At the nose of a scooter's deck a steering shaft ends in view, and one small piece is missing between its front bearing and the washer of its end screw.

From the bearing's front face, measured forward: the shaft, 15 mm thick, goes on for 19 mm; the washer's face is at 21 mm. The M10 screw in the shaft's end must press the bearing's inner ring against the shaft's shoulder, through this piece. The inner ring is about 19.2 mm across at its face, and the seal outside it must not be touched.

On the way the piece passes through a 20.5 mm hole in the plastic deck, where it turns 12° back and forth. Rain and road salt reach it. 20,000 a year.

Exposed to salt and too small to be worth plating, the ring is turned from 303 stainless bar, which cuts freely but may stain in salt, and parted off.

Its length is 21 mm. The shaft ends at 19, so the washer never touches the shaft and the screw's whole force goes through the ring to the bearing.

The outside is 19 mm: just inside the inner ring's edge, clear of the seal, and 0.75 mm clear of the deck's hole all round. The bore is 15.1 mm, so it slides over the shaft by hand. That leaves a wall of 1.95 mm. Over the chamfered end, about 87 mm² carry the clamping; 10 kN from the screw gives 115 MPa, which 303 stands. A stainless M10 screw done up fully pulls about 18 kN, though, and 207 MPa is more than the 190 MPa that soft 303 is sure to bear without yielding. So the screw is done up to 20 N m only, which gives about 10 kN.

The outer edges have 0.3 mm chamfers, so that they neither cut fingers nor raise a burr against the bearing.

The model, in FreeCAD:

```python
"""Spacer. The washer's end lies on z = 0, the bearing's end on z = 21.

The Y values are places along the scooter, counted toward its rear.
"""

import FreeCAD as App
import Part
from FreeCAD import Vector

FRONT_BEARING, FRONT_BEARING_Y = (15, 28, 7), -77  # 6902
WASHER_Y = -98
SPACER_L, SPACER_D = FRONT_BEARING_Y - WASHER_Y, 19


def make_ring(hole, outside, high):
    """A plain ring that stands on z = 0."""
    return Part.makeCylinder(outside / 2, high).cut(Part.makeCylinder(hole / 2, high))


spacer = make_ring(FRONT_BEARING[0] + 0.1, SPACER_D, SPACER_L)
outer_edges = [
    e for e in spacer.Edges
    if isinstance(e.Curve, Part.Circle) and abs(e.Curve.Radius - SPACER_D / 2) < 0.01
]
spacer = spacer.makeChamfer(0.3, outer_edges)

result = spacer
Part.show(result)
```
